Design the piece that joins a gear motor's shaft to a robot car's wheel. The wheel must come off with one screw while this piece stays on the shaft. Four a car, 4,000 a year.

Let z = 0 be the face on which the wheel's hub seats, with z pointing outward. The shaft is 6 mm, ends at z = 6.5, and has a flat over its last 12 mm that leaves 5.5 mm. The gearbox boss ends at z = -8.5. The body wall's outer face is at z = -7, with a slot 18 mm wide round the shaft.

The hub seats on a ring from 12 to 14.4 mm across. Behind it is a hexagon socket, 10.1 mm across flats and 10.5 deep, then a 10 mm bore to a depth of 17.5. An M4 screw comes in from outside, its tip reaching z = 9.3.

Torque is 0.3 N m at most, in both directions. The wheel's 20 N acts anywhere from z = 7 to 28, with up to 8 N sideways at the tread, 37.5 mm from the axle.

Torque and centring get separate features. A hexagon 10 mm across flats and 10 mm long drives the hub; beyond it a plain 9.9 mm pilot, to z = 17, keeps the wheel true. It is turned from 6061 bar, and only the hexagon is milled.

A 15 mm collar, 7.5 mm long, gives the hub its seat and clears the wall's slot by 1.5 mm a side. It ends 1 mm short of the gearbox boss.

The bore is 6.02 mm and 15 mm deep, so it takes the shaft to its end with 1 mm to spare and leaves about 2 mm of wall under the hexagon's flats. Beyond it the pilot is tapped M4, and the wheel screw holds in 7.7 mm of thread.

Two M3 set screws sit at z = -3.5, outside the wall where a key reaches them. One bears on the flat and the other square to it. The collar's wall is thick enough to hide 4 mm screws.

The model, in build123d:

```python
"""Coupling. The hub seats on z = 0; the shaft's flat faces +y."""

from build123d import *

UP = (Align.CENTER, Align.CENTER, Align.MIN)
DOWN = (Align.CENTER, Align.CENTER, Align.MAX)
LEAD_IN = 0.4
COLLAR_D, COLLAR_L, COUPLING_HEX, COUPLING_HEX_L, PILOT_D, COUPLING_L = 15, 7.5, 10, 10, 9.9, 17
COUPLING_BORE, COUPLING_BORE_DEPTH, WHEEL_SCREW = 6.02, 15, 4
SET_SCREW = 3
SET_SCREW_Z = -3.5
SET_SCREW_WAYS = [(0, 1, 0), (1, 0, 0)]

with BuildPart() as coupling:
    Cylinder(COLLAR_D / 2, COLLAR_L, align=DOWN)
    Cylinder(PILOT_D / 2, COUPLING_L, align=UP)
    rims = coupling.edges().filter_by(GeomType.CIRCLE).group_by(Axis.Z)
    chamfer(rims[0] + rims[-1], LEAD_IN)
    with BuildSketch():
        RegularPolygon(COUPLING_HEX / 2, 6, major_radius=False)
    extrude(amount=COUPLING_HEX_L)
    with Locations((0, 0, -COLLAR_L)):
        Cylinder(COUPLING_BORE / 2, COUPLING_BORE_DEPTH, align=UP, mode=Mode.SUBTRACT)
        Cone(COUPLING_BORE / 2 + LEAD_IN, COUPLING_BORE / 2, LEAD_IN, align=UP, mode=Mode.SUBTRACT)
    Hole(WHEEL_SCREW / 2)
    with Locations(*[Plane((0, 0, SET_SCREW_Z), z_dir=outward) for outward in SET_SCREW_WAYS]):
        Cylinder(SET_SCREW / 2, COLLAR_D, align=UP, mode=Mode.SUBTRACT)

result = coupling.part
```
